- Keeps twelve needle bars of an embroidery machine lightly oiled where they enter their guides.
- Bars: steel, 7.46 mm across, in a row at 15 mm pitch, moving 50 mm up and down at up to 1,200 strokes a minute. Datum: the first bar's axis.
- Seat: an aluminium ledge between two walls, 11 mm before the first bar and 12 mm past the last, with corner radii of 6.2 mm. It reaches from 6.7 mm in front of the axes to 9 mm behind them.
- Presser feet slide on the ledge's front face and must stay dry and free.
- One strip lies on the lower ledge, where a clip on each bar comes down to 3.3 mm above it. The other hangs under a like ledge higher up, where a boss on each bar comes up to 4 mm below it.
- Oil is dripped on by hand.
- Two a machine, 400 a year.

Felt soaks up a few drops and gives them off slowly, so one strip across all twelve bars does the job without pipes. It is 2 mm thick, which leaves 1.3 mm under the clips at the bottom of the stroke.

The holes are 7.26 mm, 0.2 mm smaller than the bars. The felt therefore wipes each bar all round but hardly brakes it.

The strip is 177 mm long and 14.9 mm deep. Its front edge stops 0.3 mm behind the ledge's face, so the feet don't rub on it and draw oil towards the cloth. It stops 5 and 6 mm short of the walls, about where the corner radii begin, so it lies flat without trimming. I laser cut outline and holes in one go, which needs no die at this volume, and glue the strip to its ledge.

The model, in CadQuery:

```python
"""Oil felt."""

import cadquery as cq

BAR_D = 7.5
PLAY = 0.04
NEEDLES, PITCH = 12, 15
NEEDLE_X = [PITCH * k for k in range(NEEDLES)]
CASE_TRAVEL = NEEDLE_X[-1]
FELT = 2
BAR_R = (BAR_D - PLAY) / 2

result = (
    cq.Workplane("XY", origin=(-6, -6.4, 0))
    .box(CASE_TRAVEL + 12, 6.4 + 8.5, FELT, centered=False)
    .faces(">Z")
    .workplane(origin=(0, 0, 0))
    .pushPoints([(x, 0) for x in NEEDLE_X])
    .hole(2 * BAR_R - 0.2)
)
```
